The service hatch in the stern deck of a survey boat needs a lid that lies flush and comes off by hand, outdoors and in spray. From the hatch's centre, the opening measures 162 mm fore and aft by 362 mm across, with 26 mm corners; a frame below takes six snap studs at x ±62, y -150, 0 and 150, each holding 60 N. The deck ends in a rounded edge about 98 mm aft of the centre, and has a shallow rebate 88 mm wide at y -75 that runs out to that edge. Opening it may take a pull of 160 N at the edge. Make 100 a year.

The lid must be thin, flat and stiff enough to press a seal between studs. I cut it from 1.5 mm 5052-H32 sheet by laser and paint it.

The plate is 160 x 360 mm with 25 mm corners, so it has 1 mm of play all round.

To open it without a handle that would catch lines, the plate runs out in a tab. This is 86 mm wide, lies in the rebate and ends 103 mm from the centre, about 5 mm past the deck's edge, where fingers get under it. The tab stands 23 mm out from the plate. At 160 N its root sees 160 x 23/(86 x 1.5²/6) = 114 MPa, below the sheet's yield of about 190 MPa. The inner corners at the root have a 2 mm radius.

Hands touch every edge, so both faces' edges are broken by 0.3 mm before painting.

The model, in CadQuery:

```python
"""Aft cover. x runs aft, y to starboard and z up from its underside; the hatch's centre lies at x = 409, y = 0."""

import cadquery as cq

EDGE_BREAK = 0.3  # brushed onto the cut edges of sheet pieces that are too long to tumble
AFT_X = 409
AFT_COVER = (160, 360, 25)
AFT_T = 1.5
TAB_X, TAB_Y, TAB_W = 512, -75, 86

deburred = True

edge = AFT_X + AFT_COVER[0] / 2
tab = (
    cq.Workplane("XY", origin=(AFT_X, TAB_Y, 0))
    .box(TAB_X - AFT_X, TAB_W, AFT_T, centered=(False, True, False))
    .edges("|Z and >X")
    .fillet(6)
)
cover = (
    cq.Workplane("XY", origin=(AFT_X, 0, 0))
    .box(AFT_COVER[0], AFT_COVER[1], AFT_T, centered=(True, True, False))
    .edges("|Z")
    .fillet(AFT_COVER[2])
    .union(tab)
    .edges("|Z")
    .edges(
        cq.selectors.BoxSelector(
            (edge - 0.1, TAB_Y - TAB_W / 2 - 0.1, -1),
            (edge + 0.1, TAB_Y + TAB_W / 2 + 0.1, AFT_T + 1),
        )
    )
    .fillet(2)
)
if deburred:
    cover = cover.faces("|Z").edges().chamfer(EDGE_BREAK)

result = cover
```
